On the screw of a linear slide, a collar fills the 2 mm between the screw's shoulder and the inner ring of an open bearing with a 10 mm bore, and passes on a 4 kN clamping force and 341 N of thrust, or 1,357 N if the motor stalls. From the shoulder face, away from the bearing, the screw is 12 mm in diameter for 1.5 mm, 9.8 mm up to 4.5 mm and then threaded at 12 mm; around it stands a fixed retainer with a 14.5 mm bore from 0.6 to 3 mm, through which dust could reach the bearing. The bearing's inner ring is 13.8 mm across, and 1,000 collars are needed a year.

Clamping asks for two parallel faces, and dust asks for a narrow gap inside the retainer. One turned piece of C45 does both.

The 2 mm floor has a 10.05 mm bore that slides on the journal. Its 0.3 mm lead-ins leave a ring from 10.65 to 12 mm on the shoulder: 24 mm², or 167 MPa at 4 kN and at most 223 MPa with the stall thrust on top, which C45 carries.

A skirt with a 12.1 mm bore reaches 4.5 mm over the shoulder and the relief, up to where the thread begins. Its outside, 13.8 mm like the inner ring, leaves 0.35 mm all round in the retainer. Without the skirt the gap in the retainer's bore would be 1.25 mm at the shoulder, and the narrowest place 0.69 mm, aslant from the floor's edge to the edge of that bore.

Bores and skirt floor are cut in one chucking, and the bearing face is then ground parallel to the floor, since a tilted face would bend the screw when the stack is clamped.

At the floor, the skirt's bore has an undercut, 12.5 mm across and 0.5 mm wide. In a plain corner, a tool with a 0.2 mm nose would leave that radius, and the shoulder's edge, 0.05 mm from the skirt, would ride on it and keep the collar 0.07 mm off its seat. The undercut's own corners, of at most 0.2 mm radius, leave the floor flat out to 12.1 mm across, so the whole ring bears on the shoulder; 0.65 mm of wall remains round the undercut.

CAD program (FreeCAD, mm):

```python
"""Shoulder collar. Lies between the screw's shoulder and the bearing; its skirt covers the relief before the thread.

z = 0 is the face on the bearing, and the screw's shoulder lies at z = 2.
"""

import FreeCAD as App
import Part
from FreeCAD import Vector

LEAD_IN = 0.3
SCREW_D = 12
GROOVE_FROM = 4.5
SHOULDER_Y = 0
SPIGOT_L = 2
COLLAR_D = 13.8
COLLAR_BORE = 10.05
SKIRT_BORE, SKIRT_L = SCREW_D + 0.1, GROOVE_FROM - SHOULDER_Y
UNDERCUT_D, UNDERCUT_W = 12.5, 0.5  # keeps the shoulder's edge off the tool's radius; corners of at most 0.2 mm radius
SHOULDER_COLLAR_L = GROOVE_FROM + SPIGOT_L

shoulder_z = SHOULDER_COLLAR_L - SKIRT_L

# Half section as (radius, z)
section = [
    (COLLAR_BORE / 2 + LEAD_IN, 0),
    (COLLAR_D / 2, 0),
    (COLLAR_D / 2, SHOULDER_COLLAR_L),
    (SKIRT_BORE / 2, SHOULDER_COLLAR_L),
    (SKIRT_BORE / 2, shoulder_z + UNDERCUT_W),
    (UNDERCUT_D / 2, shoulder_z + UNDERCUT_W),
    (UNDERCUT_D / 2, shoulder_z),
    (COLLAR_BORE / 2 + LEAD_IN, shoulder_z),
    (COLLAR_BORE / 2, shoulder_z - LEAD_IN),
    (COLLAR_BORE / 2, LEAD_IN),
]
points = [Vector(r, 0, z) for r, z in section]
profile = Part.Face(Part.makePolygon(points + [points[0]]))
collar = profile.revolve(Vector(0, 0, 0), Vector(0, 0, 1), 360)

result = collar
Part.show(result)
```
